A toy kitten glides on two small rollers hidden in its front paws, and we need 400,000 of them a year.

Each turns freely on a fixed steel axle, 1.7 mm across, whose centre is 3.3 mm above the table. The slot in the paw is 7.1 mm long and about 2 mm wide at its narrowest. The kitten moves at about 20 mm/s, forwards and backwards, on smooth tables, and its front end also swings a few degrees from side to side as it walks. It weighs under 50 g, so drag matters. When a child leans on the head, one roller carries 12.5 N. There'll be no oiling after it leaves us, and the axle is pushed through the roller blind, from the side.

The axle's height fixes the diameter at 6.6 mm. At 20 mm/s that is only one turn a second, so a plain bore is enough. There would be room for a bush in the 2.35 mm between bore and tread, but it would only add a part. I choose acetal, which runs dry on steel, and injection mould it.

The width is 1.7 mm, which leaves about 0.3 mm in the slot. The bore is 1.9 mm, 0.2 mm over the axle, so the roller stays free. Both mouths have a 0.3 mm lead-in, so the axle finds its way and the roller can go in either way round. About 1.1 mm of straight bore remains: 12.5 N over 1.7 × 1.1 mm is 6.7 MPa, which acetal takes.

The tread's edges are rounded 0.4 mm, so they don't scrape when the front swings. The gate sits in a dimple 0.3 mm deep in one side, where its stub can't rub on the paw or mark the tread.

CAD program (build123d, mm):

```python
"""Roller, drawn lying on its side: its axis is z, and the side without the dimple is at z = 0."""

import math
from build123d import *

CUT = Mode.SUBTRACT
UP = (Align.CENTER, Align.CENTER, Align.MIN)
DRAFT = 1.2
BORE_DRAFT = 0.8
LEAD_IN = 0.3
DIMPLE_D = 1
DIMPLE_DEPTH = 0.3
DIMPLE_DRAFT = 30
ROLLER_GATE_R = 2
ROLLER_D = 6.6
ROLLER_W = 1.7
AXLE_D = 1.7


def post(start, end, d, draft=DRAFT):
    """A round boss or core pin, d across at its end and wider toward its start."""
    way = Vector(end) - Vector(start)
    grown, place = way.length * math.tan(math.radians(draft)), Plane(start, z_dir=way)
    return Solid.make_cone(d / 2 + grown, d / 2, way.length, place) if draft else Solid.make_cylinder(d / 2, way.length, place)


def stepped(start, end, profile):
    return Plane(start, z_dir=Vector(end) - Vector(start)) * Solid.revolve(Face(Wire.make_polygon([(r, 0, z) for r, z in profile])), 360, Axis.Z)


def bore(mouth, end, d, cored=0):
    """A straight hole with a lead-in at its mouth; it tapers on so much further, to core its boss down to the wall."""
    depth = math.dist(mouth, end)
    coring = [(d / 2 - cored * math.tan(math.radians(BORE_DRAFT)), depth + cored)] * bool(cored)
    return stepped(mouth, end, [(0, 0), (d / 2 + LEAD_IN / 2, 0), (d / 2, LEAD_IN), (d / 2, depth), *coring, (0, depth + cored)])


def dimple(r, z, way):
    """Takes the vestige of a pin gate below the running face at z; it sinks up (way = 1) or down (-1)."""
    return post((r, 0, z), (r, 0, z + way * DIMPLE_DEPTH), DIMPLE_D, DIMPLE_DRAFT)


with BuildPart() as roller:
    Cylinder(ROLLER_D / 2, ROLLER_W, align=UP)
    fillet(roller.edges().filter_by(GeomType.CIRCLE), 0.4)
    for mouth in (0, ROLLER_W):
        add(bore((0, 0, mouth), (0, 0, ROLLER_W / 2), AXLE_D + 0.2), mode=CUT)
    add(dimple(ROLLER_GATE_R, ROLLER_W, -1), mode=CUT)

result = roller.part
```
